This is the long member of a drum gripper's arm, between its hinge link and its foot. From the pivot, along the arm's axis, the link's two 8 mm round legs run out to 64 mm, one above and one below with 30.4 mm between them, and need 32 mm of overlap for joining. The foot is a flat steel plate, 30 mm wide, that leans 30° from square to the axis; its face meets the arm's top 304 mm from the pivot. It has a spigot 21.4 mm wide, 24.2 mm long and 1.5 mm high, with corners rounded to 4 mm. A 21.4 mm square plug, its corners rounded to 3.7 mm, closes the upper end, with two ears 6.5 mm wide that must stop about 7 mm in. Bending reaches 72 N m at the foot. The closed arm is stoved after painting. Make 1,800 a year.

Flat sides suit both the link's legs and the foot, so I take stock square tube: 30 mm, with a 4 mm wall, hot finished, in S355. Its section modulus of about 2900 mm³ gives 72 000 / 2900 = 25 MPa. The wall is thicker than bending needs, and costs some mass.

The tube is sawn square at the top and mitred 30° at the foot, 272 mm long on its short upper side and 289 mm on the lower. One 10 mm cross hole, centred 3.6 mm from the square end, breaks out of that end and makes both notches for the plug. They are 6.9 mm wide at the mouth and close in again to stop the ears 7.4 mm deep. A 3 mm hole in the underside near the foot lets air out during welding and stoving.

The part in build123d (millimetres):

```python
"""Arm tube. Square tube along x, cut square and notched for the plug at x = 0, which lies 32 mm from the pivot, and mitred for the foot; z is up."""

from build123d import *

TUBE = 30
TUBE_WALL = 4
TUBE_CORNER = 5  # the bore's corners are drawn concentric, at 1; hot-finished tube has about 4 there, which the plug and the spigot clear
TUBE_BORE = TUBE - 2 * TUBE_WALL
TUBE_L = 272  # on the short, upper side
MITRE = 30
VENT_D, VENT_AT = 3, 262  # lets the closed tube breathe in welding and stoving
NOTCH_D, NOTCH_AT = 10, 3.6  # a cross hole that breaks out of the tube's end, under the link's legs

with BuildPart() as tube:
    with BuildSketch(Plane.YZ):
        RectangleRounded(TUBE, TUBE, TUBE_CORNER)
        RectangleRounded(TUBE_BORE, TUBE_BORE, TUBE_CORNER - TUBE_WALL, mode=Mode.SUBTRACT)
    extrude(amount=TUBE_L + TUBE)
    split(bisect_by=Plane(Pos(TUBE_L, 0, TUBE / 2) * Rot(0, 90 - MITRE, 0)), keep=Keep.BOTTOM)
    with Locations(Plane((VENT_AT, 0, -TUBE / 2), z_dir=(0, 0, -1))):
        Hole(VENT_D / 2, depth=TUBE / 2)
    with Locations((NOTCH_AT, 0, 0)):
        Hole(NOTCH_D / 2)

result = tube.part
```
